- Purpose: hold the moving end of an energy chain away from the lifting carriage, so that the chain hangs straight inside a mast column.
- Datum: the outer face of the carriage's 8 mm steel side plate. The chain's end boss lies 21 mm outside it.
- The boss is 12 mm wide and 26 mm high, and has two M4 threads, 12 mm apart in height. Screws come from inside the carriage.
- The part travels through a slot in the column. Fixed parts lie 23 mm ahead of the chain's middle and 11 mm behind it.
- Load: about 15 N from chain and cables, over 4 m of lift.
- Indoors, dry.
- 600 a year.

This is a distance piece with almost no load. What counts is the 21 mm length and staying narrow enough for the slot.

It is a block, 26 mm high and 15 mm wide, with rounded corners. Half the width is 7.5 mm, so it passes the nearer fixed edge with 3.5 mm to spare. The height gives the chain's end a long seat that keeps it from tilting.

Two 4.5 mm holes run right through, 12 mm apart. The M4 screws clamp side plate, block and chain end in one go, and the block needs no threads of its own.

At 600 a year a mould isn't worth its price. Many blocks fit into one powder build, and PA12 needs no coating. The chain's 12 mm boss bears on about 280 mm² of it. With 1 kN in each screw the pressure is 7.1 MPa, low enough to keep creep small.

The model, in build123d:

```python
"""Chain bracket. Stands on the carriage's side plate at z = 0, with z outward and its height along x, and carries the energy chain's moving end"""

import math
from build123d import *

CLEAR = {3: 3.4, 4: 4.5, 5: 5.5, 6: 6.6, 8: 9, 10: 11, 12: 13.5}
UP = (0, 0, 1)
CUT = Mode.SUBTRACT
MAST_CHAIN = (15, 27)
CHAIN_AT = (67, 331.5)
CHAIN_END = 26
CHAIN_HOLES = 12
CHAIN_BOSS = (12, 5)
LEG_Y = (284, 292)


def square_of(a, b=None, about=(0, 0)):
    return [(about[0] + i * a / 2, about[1] + j * (b or a) / 2) for i, j in ((-1, -1), (1, -1), (1, 1), (-1, 1))]


def pair_of(pitch, about=(0, 0)):
    return [(about[0] + i * pitch / 2, about[1]) for i in (-1, 1)]


def level(spots, z):
    return [(x, y, z) for x, y in spots]


def aim(at, way, x=None):
    """The place at a point whose z points that way."""
    return Plane(origin=at, z_dir=way, x_dir=x).location


def outline(points, r=0):
    """A face through corner points; a corner's third number, or else r, is its radius."""
    face = Face(Wire.make_polygon([(p[0], p[1], 0) for p in points]))
    for p in points:
        if radius := p[2] if len(p) > 2 else r:
            face = face.fillet_2d(radius, [min(face.vertices(), key=lambda v: math.hypot(v.X - p[0], v.Y - p[1]))])
    return face if face.normal_at().Z > 0 else -face


def rods(d, spots, way, length, mode=Mode.ADD):
    with Locations(*[aim(p, way) for p in spots]):
        Cylinder(d / 2, length, align=(Align.CENTER, Align.CENTER, Align.MIN), mode=mode)


def drill(d, spots, way, depth):
    rods(d, spots, way, depth, CUT)


CHAIN_GAP = CHAIN_AT[1] - MAST_CHAIN[1] / 2 - CHAIN_BOSS[1] - LEG_Y[1]

with BuildPart() as part:
    extrude(outline(square_of(CHAIN_END, MAST_CHAIN[0]), 2), CHAIN_GAP)
    drill(CLEAR[4], level(pair_of(CHAIN_HOLES), 0), UP, CHAIN_GAP)

result = part.part
```
